Turning this part sets the jaw gap of a locking clamp, by finger or, for more pressure, with a common hand tool. It runs in a 1/4-20 UNC bush 7.7 mm long and pushes 5.5 kN against the round, 5 mm thick tail of a link, which has a radius of 3.6 mm and edges rounded to 0.4 mm. With the jaws shut, the tail's contact point is 33.2 mm ahead of the bush's outer face (the datum); the point must be able to move 2.3 mm further in and 22.5 mm out, and with the jaws shut the part may stand no more than 20 mm behind the datum. 100,000 a year, in dusty workshops.

The shank must reach 33.2 + 2.3 = 35.5 mm ahead of the datum. I make it 42 mm, so 6.5 mm still shows under the head at the innermost setting.

The tip is flat, for the round tail to press on. At 4.6 mm it is slimmer than the thread's core, so a slightly spread tip can still be screwed out. Its section carries 5,500 / 16.6 = 330 MPa, which suits 23MnB4 bolt steel at 39 HRC. The tail, though, touches it only along a line 5 - 2 x 0.4 = 4.2 mm long. There the Hertz pressure, with 115,000 MPa for steel on steel, peaks at √(5,500 x 115,000 / (π x 4.2 x 3.6)) = 3,650 MPa. Such a contact starts to yield at about 1.8 x 1,100 = 2,000 MPa, so the tail will press a groove into the tip, of the order of 0.01 mm deep, which a slight turn of the screw makes up.

The head is upset from wire in one piece with the shank. A 12.8 mm ring with a crossed knurl is for the fingers, and an 11 mm hexagon, 4.2 mm high, takes a spanner. The head ends 16.2 mm behind the datum with the jaws shut.

The thread is rolled, so a 5.5 mm neck, 2 mm long, gives the dies their run-out under the head. The finish is blackening, which hardly changes the thread's fit.

The part in CadQuery (millimetres):

```python
"""Screw."""

from math import cos, pi, sin, sqrt
import cadquery as cq

THREAD = 6.35
SCREW_L = 42
NECK_D, NECK_L = 5.5, 2
TIP_D = 4.6
RING_D, RING_L = 12.8, 3.2
KNURL_TEETH, KNURL_DEPTH, KNURL_ANGLE = 36, 0.25, 30
HEX_AF, HEX_D, HEX_L = 11, 12, 4.2


def screw_body(shank):
    """The screw's round form; the head stands on z = 0."""
    return (
        cq.Workplane("XZ")
        .moveTo(0, -SCREW_L)
        .lineTo(TIP_D / 2, -SCREW_L)
        .lineTo(shank / 2, (shank - TIP_D) / 2 - SCREW_L)
        .lineTo(shank / 2, -NECK_L)
        .lineTo(NECK_D / 2, -NECK_L)
        .lineTo(NECK_D / 2, -0.4)
        .tangentArcPoint((NECK_D / 2 + 0.4, 0), relative=False)
        .lineTo(RING_D / 2 - 0.4, 0)
        .tangentArcPoint((RING_D / 2, 0.4), relative=False)
        .lineTo(RING_D / 2, RING_L - 0.3)
        .tangentArcPoint((RING_D / 2 - 0.3, RING_L), relative=False)
        .lineTo(HEX_D / 2, RING_L)
        .lineTo(HEX_D / 2, RING_L + HEX_L - 0.8)
        .tangentArcPoint((HEX_D / 2 - 0.8, RING_L + HEX_L), relative=False)
        .lineTo(0, RING_L + HEX_L)
        .close()
        .revolve(360, (0, 0, 0), (0, 1, 0))
    )


knurled = True

hex_radius = HEX_AF / sqrt(3)
hex_corners = [(hex_radius * cos(i * pi / 3), hex_radius * sin(i * pi / 3)) for i in range(6)]
hex_cutter = (
    cq.Workplane("XY", origin=(0, 0, RING_L))
    .circle(RING_D)
    .polyline(hex_corners)
    .close()
    .extrude(HEX_L)
)
screw = screw_body(THREAD).cut(hex_cutter)

if knurled:
    for hand in (1, -1):
        groove = (
            cq.Workplane("XY")
            .box(sqrt(8) * KNURL_DEPTH, sqrt(8) * KNURL_DEPTH, 1.5 * RING_L)
            .rotate((0, 0, 0), (0, 0, 1), 45)
            .rotate((0, 0, 0), (1, 0, 0), hand * KNURL_ANGLE)
            .val()
        )
        grooves = (
            cq.Workplane("XY", origin=(0, 0, RING_L / 2))
            .polarArray(RING_D / 2 + KNURL_DEPTH, 0, 360, KNURL_TEETH)
            .eachpoint(lambda loc: groove.moved(loc), useLocalCoordinates=True)
        )
        screw = screw.cut(grooves)

result = screw
```
